Inside a robot's elbow, a small motor turns a long thin shaft that drives the tool flange. This wheel sits on the shaft's rear end.

Datum is the shaft's shoulder; distances run rearward. The seat is ground to 8.511 mm and is 16.9 long, with a 3 × 3 × 10 key centred at 8.9 mm. At the shoulder a 20 mm bronze thrust washer runs against your part. The motor's pinion has 22 teeth, module 1, 20°, unshifted, lies from 6.9 to 18.9 mm, and its axis is 65 mm away.

Space is tight. Another pinion reaches in to radius 53 mm, from 0.9 mm behind the shoulder forward; further back its shaft reaches in to radius 57 mm. A third wheel turns 20.9 mm behind the shoulder, and that wheel's pinion, between radii 37 and 51 mm, ends 18.9 mm behind the shoulder. Peak torque 9 Nm, about 830 rpm, oil bath, both directions. No tooth grinder here. Make 1,500 a year.

With 65 mm between centres and module 1 the wheel gets 130 − 22 = 108 teeth and a 110 mm tip circle. That is wider than the gap beside the second pinion, so the teeth must stay behind it. They are 8 mm wide and fill the rear end of the seat, 8.9 to 16.9 mm from the shoulder, 4 mm clear of the third wheel and 2 mm clear of its pinion and of the second pinion's shaft.

A 20 mm hub spans the rest. Its end face is the same size as the thrust washer that runs on it.

The force is small: 9 / 0.054 = 170 N. The joint to the thin shaft matters more. The bore is ground to 8.49 mm and shrunk on; 0.021 mm of interference grips with about 210 MPa. Less the keyway, that holds 210 × 400 mm² × 0.12 × 4.25 mm = 43 Nm. The key is a safeguard. Warming alone won't get the wheel on: at 170 °C, about as hot as the hardened teeth may get, the bore opens by only 8.5 × 150 × 0.0000115 = 0.015 mm. So the shaft's end is also chilled in liquid nitrogen, which shrinks it by some 0.016 mm and leaves 0.01 mm of play to slip the wheel on.

The forged 16MnCr5 blank is turned, hobbed, broached and case-hardened, then lapped with its pinion, since the teeth can't be ground.

The part in FreeCAD (millimetres):

```python
"""Axis 6 gear. Z runs forward along the shaft, whose shoulder is at z = 113.9; the brief's distances run back from there."""

import math
import FreeCAD as App
import Part
from FreeCAD import Vector


def polar(radius, angle, centre=(0, 0)):
    return centre[0] + radius * math.cos(math.radians(angle)), centre[1] + radius * math.sin(math.radians(angle))


# Teeth
MODULE = 1
COUNT = 108
START, END = 97, 105
PRESSURE = 20
TIP = MODULE * (COUNT + 2)
BACKLASH = 0.05 * MODULE

SHRINK = 0.01  # left in the ground bore of a gear that is warmed and shrunk on
SHIM = 1
INNER_SEAT = 8.5
OUTER_ENDS = (115, 637)
END_PLAY = 0.1
INNER_SHOULDERS = (OUTER_ENDS[0] - SHIM - END_PLAY, OUTER_ENDS[1] + SHIM + END_PLAY)
BORE = INNER_SEAT - SHRINK
HUB = 20
EDGE = 0.3  # the chamfer on the square corners

# A DIN 6885 key on the +x side of a shaft along z
KEY_WIDTH = 3
KEY_FLOOR = INNER_SEAT / 2 - 0.6 * KEY_WIDTH
KEY_ROOF = KEY_FLOOR + KEY_WIDTH + 0.2


def half_section():
    """The sketch that is revolved into a turned piece."""
    tip, hub, bore, top = TIP / 2, HUB / 2, BORE / 2, INNER_SHOULDERS[0]
    outer = [(tip - EDGE, START), (tip, START + EDGE), (tip, END - EDGE), (tip - EDGE, END),
             (hub, END), (hub, top - EDGE), (hub - EDGE, top)]
    inner = [(bore + EDGE, START), (bore, START + EDGE), (bore, top - EDGE), (bore + EDGE, top)]
    points = [Vector(r, 0, z) for r, z in outer + inner[::-1]]
    return Part.Face(Part.makePolygon(points + points[:1]))


def flank():
    """Five points (radius, degrees from the tooth's middle) on an involute flank, and the root radius."""
    pressure = math.radians(PRESSURE)
    pitch = MODULE * COUNT / 2
    base, root, tip = pitch * math.cos(pressure), pitch - 1.25 * MODULE, pitch + 1.1 * MODULE
    half = (math.pi / 2 - BACKLASH / MODULE) / COUNT + math.tan(pressure) - pressure
    radii = [root + (tip - root) * share for share in (0, 0.12, 0.36, 0.66, 1)]
    return [(r, math.degrees(half - math.tan(math.acos(base / r)) + math.acos(base / r))) for r in radii], root


def spline(points):
    curve = Part.BSplineCurve()
    curve.interpolate(points)
    return curve.toShape()


def gap_sketch():
    side, root = flank()
    step, foot = 360 / COUNT, side[0][1]
    at = lambda radius, angle: Vector(*polar(radius, angle), START)
    left, right = [at(r, a) for r, a in side], [at(r, step - a) for r, a in side]
    edges = [
        spline(left),
        Part.Arc(left[-1], at(side[-1][0], step / 2), right[-1]).toShape(),
        spline(right),
        Part.Arc(right[0], at(root, step / 2), left[0]).toShape(),
    ]
    return Part.Face(Part.Wire(edges))


def keyway():
    length = INNER_SHOULDERS[0] - START
    return Part.makeBox(KEY_ROOF, KEY_WIDTH, length + 2, Vector(0, -KEY_WIDTH / 2, START - 1))


def gear():
    blank = half_section().revolve(Vector(0, 0, 0), Vector(0, 0, 1), 360)
    blank = blank.cut(keyway())
    gap = gap_sketch().extrude(Vector(0, 0, END - START))
    gaps = [gap.rotated(Vector(0, 0, 0), Vector(0, 0, 1), i * 360 / COUNT) for i in range(COUNT)]
    return blank.cut(gaps).removeSplitter()


result = gear()
Part.show(result)
```
